The sides of a laboratory robot are closed by see-through guards, so that staff can watch but not reach in. This is the wider of the two lower guards, four per machine, 800 a year.

Heights are from the bench, sideways positions from the guard's own middle.
- At the foot it lies on a metal bar with two M4 threads, at ±48.5 mm, height 24. A 2 mm strip outside clamps it there.
- Above, it lies on a fixed upper guard, whose lower edge is at 347. That has M3 threads at ±48.5 mm, heights 358 and 440.
- Other parts begin 80 mm to either side. An arched frame above comes down to 464 at one side.
- A hand may push on it with 50 N.
- Room temperature varies from 15 to 30 °C.
- It is cleaned with mild detergent.

Clear acrylic stands the detergent and cuts cleanly on a laser. The sheet is 6 mm thick, 157 x 435 mm, with 2 mm corners. It runs from height 15 to 450 and so overlaps the upper guard by 103 mm.

A hand in the middle of the free span, between heights 24 and 358, gives 50 x 334 / 4 / (157 x 6² / 6) = 4.4 MPa, low for acrylic. The pane bows by about 4.6 mm.

All six holes are 4.5 mm. Over 15 degrees the distance from the lowest to the highest screws grows by 416 x 15 x 0.00007 = 0.44 mm; an M3 screw has 0.75 mm of play to each side, so the pane isn't strained. The price is that an M3 button head covers little more than the hole's rim, and must be tightened lightly. The holes' edges stay at least 6.7 mm inside the sheet, as acrylic cracks from holes near an edge.

The model, in OpenSCAD:

```openscad
// Pane 157. Z is the height from the bench; Y starts at a side edge, 78.5 mm from the guard's middle.

$fn = 96;

pane_t = 6;
pane_z = 15;
pane_top = 450;
pane_inset = 30;
pane_rows = [358, 440];
pane_foot_z = 24;
pane_corner_r = 2;
hole_d = 4.5;

width = 157;
eps = 0.01;

// A rectangle with rounded corners, its low corner at the origin.
module rounded(length, width, radius) {
    translate([radius, radius])
        offset(r = radius)
            square([length - 2 * radius, width - 2 * radius]);
}

module pane() {
    difference() {
        rotate([90, 0, 90])
            linear_extrude(height = pane_t)
                translate([0, pane_z])
                    rounded(width, pane_top - pane_z, pane_corner_r);

        for (y = [pane_inset, width - pane_inset], z = concat([pane_foot_z], pane_rows))
            translate([-eps, y, z])
                rotate([0, 90, 0])
                    cylinder(d = hole_d, h = pane_t + 2 * eps);
    }
}

pane();
```
